We need a reinforcement under the 8 mm steel deck of a palletizer's base, where the lift mast is bolted on. Measure y back from the base's front edge and x from its middle.

Eight M16 screws come down through the deck at x ±135 and y 800, 940, 1,080 and 1,220. They end 19 mm below its underside. The arm above can tip the mast with 1,140 Nm in any direction.

A belt drive hangs through the deck's window, a slot 110 wide and 385 long, centred at y 1,027.5. Keep that clear. A guard below it is held by four M5 screws at x ±70, y 837.5 and 1,217.5.

A 40 mm cable hole in the deck at x 0, y 700 must stay open, and the frame leaves room for 270 to each side. Dry hall; 150 a year.

The deck alone would give an M16 screw half a diameter of thread. I weld a 20 mm S235 plate under it, so the screws get 19 mm, about 1.2 diameters. The load is modest: 1,140 Nm across 270 mm, shared by four screws on a side, is 1.1 kN each. Tipped forward or back, the end screws take most, 1,140 Nm x 0.21 m / 0.196 m² = 1.2 kN each. The worst direction is toward a corner, where one screw takes √(1.06² + 1.22²) = 1.6 kN, still little for an M16.

The plate is laser-cut, 360 x 520 mm with 15 mm corners. That leaves at least 45 mm from each screw's axis to the edge and carries the load out into the deck. The window repeats the deck's slot.

The M16 threads go right through and are cut from below after welding, when their lower mouths are still open; these are countersunk. The four M5 threads for the guard also go through. The outline and the window get a 0.3 mm edge break, because hands reach in there to fit the belt.

The model, in FreeCAD:

```python
"""Mast pad."""

import FreeCAD as App
import Part
from FreeCAD import Vector

LEAD_IN = 0.5
EDGE_BREAK = 0.3  # on cut edges that a hand meets: round the outline, and round wide openings
PAD_L, PAD_T, PAD_Y = 520, 20, 1010
BELT_WINDOW_W = 110
GUARD_SCREWS = (140, 380)
AXIS_Y = 890
MAST_FOOT_W = 320
MAST_BOLTS = [(x, y) for x in (-135, 135) for y in (800, 940, 1080, 1220)]
MOTOR_Y = 1165
BELT_WINDOW_Y = (AXIS_Y + MOTOR_Y) / 2


def open_edges(piece, t):
    """The cut edges on both faces of a sheet of thickness t that lie open to the hand; holes for fasteners, controls and grilles stay square."""
    return [edge for edge in piece.Edges if abs(edge.Length - t) > 1e-6]


def belt_window():
    r = BELT_WINDOW_W / 2
    wire = Part.Wire([
        Part.LineSegment(Vector(r, AXIS_Y, 0), Vector(r, MOTOR_Y, 0)).toShape(),
        Part.Arc(Vector(r, MOTOR_Y, 0), Vector(0, MOTOR_Y + r, 0), Vector(-r, MOTOR_Y, 0)).toShape(),
        Part.LineSegment(Vector(-r, MOTOR_Y, 0), Vector(-r, AXIS_Y, 0)).toShape(),
        Part.Arc(Vector(-r, AXIS_Y, 0), Vector(0, AXIS_Y - r, 0), Vector(r, AXIS_Y, 0)).toShape(),
    ])
    return Part.Face(wire).extrude(Vector(0, 0, PAD_T))


def make_mast_pad():
    width = MAST_FOOT_W + 40
    pad = Part.makeBox(width, PAD_L, PAD_T, Vector(-width / 2, PAD_Y - PAD_L / 2, 0))
    pad = pad.makeFillet(15, [e for e in pad.Edges if abs(e.Length - PAD_T) < 1e-6])
    pad = pad.cut(belt_window())
    pad = pad.makeChamfer(EDGE_BREAK, open_edges(pad, PAD_T))

    holes = []
    for x, y in MAST_BOLTS:
        # tapped from below, where their mouths lie open and are countersunk
        mouth = Part.makeCone(16 / 2 + LEAD_IN + 1, 16 / 2, LEAD_IN + 1, Vector(x, y, -1))
        bore = Part.makeCylinder(16 / 2, PAD_T + 1 - LEAD_IN, Vector(x, y, LEAD_IN))
        holes.append(mouth.fuse(bore))
    for x, y in guard_screws():
        holes.append(Part.makeCylinder(5 / 2, PAD_T + 2, Vector(x, y, -1)))
    return pad.cut(holes)


def guard_screws():
    width, height = GUARD_SCREWS
    return [(x * width / 2, BELT_WINDOW_Y + y * height / 2) for x in (-1, 1) for y in (-1, 1)]


result = make_mast_pad()
Part.show(result)
```
